A power chuck's plunger is coupled to a draw tube that cannot turn. This part makes the coupling and sets the jaws' travel. Depths are from the chuck's face, plunger forward.

- Tube: male M60 x 2, 18 mm of engagement.
- Plunger: pocket 65 mm across from 45.5 to 58 mm deep, with a flat face at 58 mm and a 0.5 mm chamfer where they meet.
- Ring behind it: 72 mm counterbore from 58 to 66.5 mm, then a 66 mm hole with a 0.8 mm chamfer at its front edge.
- The part turns freely between these two and passes 34 kN either way.
- The setter turns it from the front with a wrench, through a 57 mm throat. In use the cover's fixed tube, 52 mm in bore, lines this throat to 44 mm deep; the cover comes off first.
- A sprung 5 mm ball presses radially inward at 63 mm deep and must hold the setting in steps of 0.2 mm or finer.
- Bar of 45 mm passes through, with some chips.
- The spindle nose lies at 89 mm; travel is 16 mm back.
- Yearly need: 1,500.

The load is modest for the size, so C45 hollow bar will do, turned and threaded, then slotted and dimpled.

The thread runs from 54 to 72 mm deep, which leaves 1 mm to the spindle nose at full pull. A 71.6 mm collar, 8.3 mm thick, stands outside the thread. The pull goes from thread to collar and avoids the thread relief and the wrench slots. The collar bears on about 440 mm², so 34 kN gives about 77 MPa. It has 0.2 mm of end play, and a fillet of 0.5 mm at its front root and of 0.8 mm at its back root.

On the push only the collar lands, flat on the plunger's face. A 0.8 mm front fillet would run 0.1 mm past the plunger's chamfer; at 0.5 mm it ends 0.2 mm inside it, which leaves room for the part to sit slightly off centre. The part's front end lies 46 mm deep, 0.5 mm behind the pocket's front. With the collar's 0.2 mm there too, either might land first; so the front end still has 0.3 mm to spare when the collar seats.

Four slots, 10 mm wide, open from the 52 mm bore out to 59 mm, where a wrench through the throat can catch them. Twelve conical dimples round the collar give steps of 2/12 = 0.17 mm. The front edge of the bore has a 1.2 mm bevel that turns chips inward.

The model, in OpenSCAD:

```openscad
// Draw nut.

$fn = 192;

THROUGH_D = 52;
EDGE = 0.5;
NUT_M = 60;
NUT_THREAD = 18;
NUT_D = 66;
NUT_FRONT = -45.5;
NUT_BACK = -72;
NUT_PLAY = 0.1;
COLLAR_D = 72;
COLLAR_BACK = -66.5;
COLLAR_R = 0.8;
SHOULDER_R = 0.5;  // the collar's front fillet stays inside the plunger's chamfer
PILOT_D = 65;
NUT_GAP = 0.2;
FRONT_GAP = 0.5;  // wider than the collar's gap, so that the collar lands first on the push
NUT_RELIEF_D = 60.5;
NUT_RELIEF = 4;
WRENCH_SLOTS = 4;
WRENCH_W = 10;
WRENCH_X = 29.5;
WRENCH_R = 2.6;
RING_FRONT = -58;
DIMPLES = 12;  // 90 degree cones
DIMPLE_D = 3.8;
DIMPLE_X = COLLAR_D / 2 - NUT_GAP;
DETENT_Z = -63;
CHIP_BEVEL = 1.2;  // turns chips out into the bore as the nut closes up to the cover's tube

front = NUT_FRONT - FRONT_GAP;
relief = NUT_BACK + NUT_THREAD;
shoulder = RING_FRONT - NUT_GAP;
journal = NUT_D - NUT_PLAY;
collar = COLLAR_D - 2 * NUT_GAP;
pilot = PILOT_D - 2 * NUT_GAP;
eps = 0.01;

// A place whose Z points away from the chuck's axis.
module radial(r, angle, z) {
    rotate([0, 0, angle]) translate([r, 0, z]) rotate([0, 90, 0]) children();
}

// Points of an arc about c, from angle a to angle b.
function arc(c, r, a, b, steps = 16) =
    [for (i = [0 : steps]) let (t = a + (b - a) * i / steps) c + r * [cos(t), sin(t)]];

// The collar stands over the thread, so the pull passes neither the relief nor the wrench slots
module body() {
    rotate_extrude()
        polygon(concat(
            [[THROUGH_D / 2 + CHIP_BEVEL, front],
             [THROUGH_D / 2, front - CHIP_BEVEL],
             [THROUGH_D / 2, relief + NUT_RELIEF],
             [NUT_RELIEF_D / 2, relief + NUT_RELIEF],
             [NUT_RELIEF_D / 2, relief],
             [NUT_M / 2, relief],
             [NUT_M / 2, NUT_BACK],
             [journal / 2 - EDGE, NUT_BACK],
             [journal / 2, NUT_BACK + EDGE]],
            arc([journal / 2 + COLLAR_R, COLLAR_BACK - COLLAR_R], COLLAR_R, 180, 90),
            [[collar / 2, COLLAR_BACK],
             [collar / 2, shoulder]],
            arc([pilot / 2 + SHOULDER_R, shoulder + SHOULDER_R], SHOULDER_R, 270, 180),
            [[pilot / 2, front - 2 * EDGE],
             [pilot / 2 - 2 * EDGE, front]]
        ));
}

module wrench_slot() {
    translate([0, 0, relief])
        linear_extrude(front - relief + eps)
            offset(r = WRENCH_R)
                translate([WRENCH_R, WRENCH_R - WRENCH_W / 2])
                    square([WRENCH_X - 2 * WRENCH_R, WRENCH_W - 2 * WRENCH_R]);
}

difference() {
    body();
    for (k = [0 : WRENCH_SLOTS - 1])
        rotate([0, 0, k * 360 / WRENCH_SLOTS]) wrench_slot();
    for (k = [0 : DIMPLES - 1])
        radial(DIMPLE_X - DIMPLE_D / 2, k * 360 / DIMPLES, DETENT_Z)
            cylinder(h = DIMPLE_D, r1 = 0, r2 = DIMPLE_D);
}
```
